A mains power board stands 9 mm off an earthed steel wall, carrying up to 425 V, with lead tails and screw heads up to 2.9 mm high on that side. This part must stop a loose tail or solder ball from bridging the gap, in air that may reach 70 °C. From the case's front edge (y) and underside (z), in mm, the board covers y 2 to 236 and z 8 to 126. The wall is flat from z 2 to 127, but other sheets lie on it up to y 14 and from y 230.5 on, the rear one 1 mm thick. Two M3 screws through the wall and the rear sheet, at y/z 236.5/24 and 236.5/96, end 3 mm off the wall. The mains and DC connectors' tails, 1.9 mm high, stand at y 226, 228, 230, 232 and 234. Nine standoffs of 4.2 diameter rise from it at y/z 218/15, 218/120, 144/15, 111/120, 21/22, 30/120, 220/76, 135/71 and 25/59. The yearly need is 10,000.

A flat insulating sheet on the wall does this for all but the board's front and rear edges, without filling the space that the tails need. I choose flame-retardant polycarbonate film, 0.5 mm thick and self-adhesive: stiff enough to lay flat over nine posts in one go, and it still leaves 8.5 mm under the board.

It measures 214 x 122 mm, from y 15 to 229 and z 4 to 126, so it stops 1 mm short of the front sheet, 1.5 mm short of the rear one, and clear of the wall's bends. The board's outer 13 mm at the front and 7 mm at the rear are therefore not covered and rely on the air gap. At the front no tails stand, and none may be added there. At the rear the air gap alone is not enough: the connector tails at y 230, 232 and 234 stand up to 5 mm beyond the film, with 6.1 mm of air to the rear sheet and, from the mains tail at y/z 234/94, only 4.5 mm to a screw's end; a loose tail can bridge that. The film can't run on where the rear sheet lies, so I ask the board's designer for electronics-grade silicone over all tails of both connectors, 3 mm high from the board, put on after soldering. It covers the tails' ends by 1.1 mm and stays 5 mm off the rear sheet and 3 mm off the screws' ends. The board's drawing must call for it before the module is made; the model below has only the film and doesn't show this silicone.

The nine holes are 4.6 mm, 0.2 mm clear all round the standoffs. That also locates the film while it is stuck down. Outline and holes come off one steel-rule die, with 2 mm corner radii.

CAD program (OpenSCAD, mm):

```openscad
/*
Liner: x runs forward from the board's rear edge (the case's y 236),
y up from the board's lower edge (the case's z 8), z from the wall towards the board.
*/

$fn = 96;

BOARD_Y = 236;
BOARD_Z = 8;

// insulates the board from the wall
LINER_T = 0.5;
LINER_HOLE = 4.6;
LINER_Y = [15, 229];
LINER_Z = [4, 126];
LINER_R = 2;

MOUNTS = [[18, 7], [18, 112], [92, 7], [125, 112], [215, 14], [206, 112], [16, 68], [101, 63], [211, 51]];

module liner() {
    linear_extrude(LINER_T)
        difference() {
            translate([BOARD_Y - LINER_Y[1], LINER_Z[0] - BOARD_Z])
                offset(r = LINER_R)
                    offset(delta = -LINER_R)
                        square([LINER_Y[1] - LINER_Y[0], LINER_Z[1] - LINER_Z[0]]);
            for (p = MOUNTS)
                translate(p)
                    circle(d = LINER_HOLE);
        }
}

liner();
```
